An electrical feedthrough in a vacuum probe needs a part that seals its 2 mm Kovar pin to the end of its alumina tube, which measures 5.38 mm outside, plus 0.015 to 0.033 mm of metallising a side, and 2.3 mm inside. Measured from the ceramic's end, a wire coupling on the same pin begins 2.5 mm beyond, and the earthed sleeve round the ceramic ends 5.7 mm behind. Air at 1 bar stands in the ceramic's bore, the pin carries up to 3 kV or 3 A, the seal must survive a 200 °C bake and leak less than 1e-10 mbar l/s of helium, and with eight in each probe 2,400 are needed a year.

The seal has to be metal to ceramic, so the part is brazed to both neighbours. Kovar grows nearly as little as alumina; 304L grows more than twice as much and would strain the ceramic as the braze cools. It is turned from bar.

A skirt 2 mm long fits over the outside of the ceramic. Its 5.5 mm bore leaves 0.027 to 0.045 mm a side for braze over the metallising, and its wall is only 0.35 mm, so it can give a little. Air pushes on it with 0.1 × 22.7 mm² = 2.3 N, or 0.07 MPa over 34 mm² of braze. The skirt ends 3.7 mm short of the earthed sleeve.

The roof is 0.6 mm thick. A 2.8 mm hub lengthens the pin's brazed hole to 1.8 mm, three times what the roof alone would give, and still stops 0.7 mm short of the coupling. The hole is 2.05 mm, 0.025 mm a side for braze.

CAD program (OpenSCAD, mm):

```openscad
// Pin cap. Seals the pin to the outside of the insulator's end; in the bore the pin is free.

$fn = 96;
eps = 0.01;

braze_bore = 5.5;
braze_l = 2;

pin_cap_d = 6.2;
pin_cap_roof = 0.6;
pin_cap_hub = 2.8;
pin_cap_h = 1.8;
pin_cap_hole = 2.05;

module cap() {
    difference() {
        union() {
            translate([0, 0, -braze_l])
                cylinder(d = pin_cap_d, h = braze_l + pin_cap_roof);
            cylinder(d = pin_cap_hub, h = pin_cap_h);
        }
        translate([0, 0, -braze_l - eps])
            cylinder(d = braze_bore, h = braze_l + eps);
        translate([0, 0, -eps])
            cylinder(d = pin_cap_hole, h = pin_cap_h + 2 * eps);
    }
}

cap();
```
